A pallet machine stands on a front floor beam, a tube 120 wide, 80 high and 4 thick with 8 mm outer corners. On each end of it stands an upright that carries a pivot. We need a piece that keeps the tube's end from racking and ties the upright to it.

Datum: centre of the beam's end face, y to the rear, z up. The upright is a channel whose 7 mm web is flush with the end face, from y = -55 to 85 and from z = 40 upward. A foot lug, 100 wide and 15 thick, comes out of the tube at y = ±50, z = 21 to 36. It is already welded in when your piece goes on.

The pivot pushes about 3 kN forward, then backward, in every stroke, at z = 430. Stay within 20 mm of the end face, because a foot's nuts follow. Indoors; 60 a year.

The reversing push works as a moment of about 1.3 kN m on the tube. With an open end, its 4 mm walls would lean over like a parallelogram. A flat plate across the end stops that, so I laser-cut it from 6 mm S235 and weld it on.

It rises 30 mm over the upright's web, so the web is tied to the beam's end face as well as to its top wall. At the bottom and in front, the edge stays 3 mm inside the tube's outline, and at the rear 3 mm inside the upright's edge, which leaves a ledge for the fillet weld. The 5 mm corner at the bottom front follows the tube's 8 mm one at the same distance. At the bottom rear the ledge runs out, because the edge slopes past the tube's outline at about z = -30; from there up, the weld lies behind the plate, against the tube's rear wall.

The lug is there first, so the plate has a window of 102 x 16 that slips over it: 1 mm free at each side and below. The rear edge slopes out from the beam's width to the upright's, which stands further back. The front top corner is set back 15 mm.

The model, in CadQuery:

```python
"""Front beam cap. Keeps an end of the front beam square, and ties the upright's web to it; the foot lug passes through.
x = 0 is the middle of the plate's thickness, 3 outside the beam's end face"""

import cadquery as cq

BEAM = (120, 80, 4)
BEAM_Z = 90
FLOOR_TOP = BEAM_Z + BEAM[1] / 2
FRONT_BEAM_Y = -590
LUG = (160, 100, 15)
UPRIGHT = (140, 60, 7)
BEAM_CAP, BEAM_CAP_LAP, BEAM_CAP_SLANT = 6, 30, 15  # thickness, lap on the upright, set-back of its upper front corner
WELD_LEDGE, LUG_PLAY = 3, 1  # round a cap; beside and under the lug in its window
PIVOT_Y = -575

LUG_Z = FLOOR_TOP - BEAM[2] - LUG[2]

u, v = BEAM[0] / 2 - WELD_LEDGE, BEAM[1] / 2 - WELD_LEDGE
back, top = PIVOT_Y + UPRIGHT[0] / 2 - WELD_LEDGE - FRONT_BEAM_Y, BEAM[1] / 2 + BEAM_CAP_LAP
side, sill = LUG[1] / 2 + LUG_PLAY, LUG_Z - BEAM_Z - LUG_PLAY

corners = [(-u, -v), (u, -v), (back, sill), (back, top), (BEAM_CAP_SLANT - u, top), (-u, v)]
cap = (
    cq.Workplane("YZ")
    .workplane(offset=-BEAM_CAP / 2)
    .polyline(corners)
    .close()
    .extrude(BEAM_CAP)
    .edges("|X")
    .fillet(2 * BEAM[2] - WELD_LEDGE)
)

window_height = LUG_PLAY + LUG[2]
window = (
    cq.Workplane("XY")
    .box(2 * BEAM_CAP, 2 * side, window_height)
    .edges("|X")
    .fillet(LUG_PLAY)
    .translate((0, 0, sill + window_height / 2))
)

result = cap.cut(window)
```
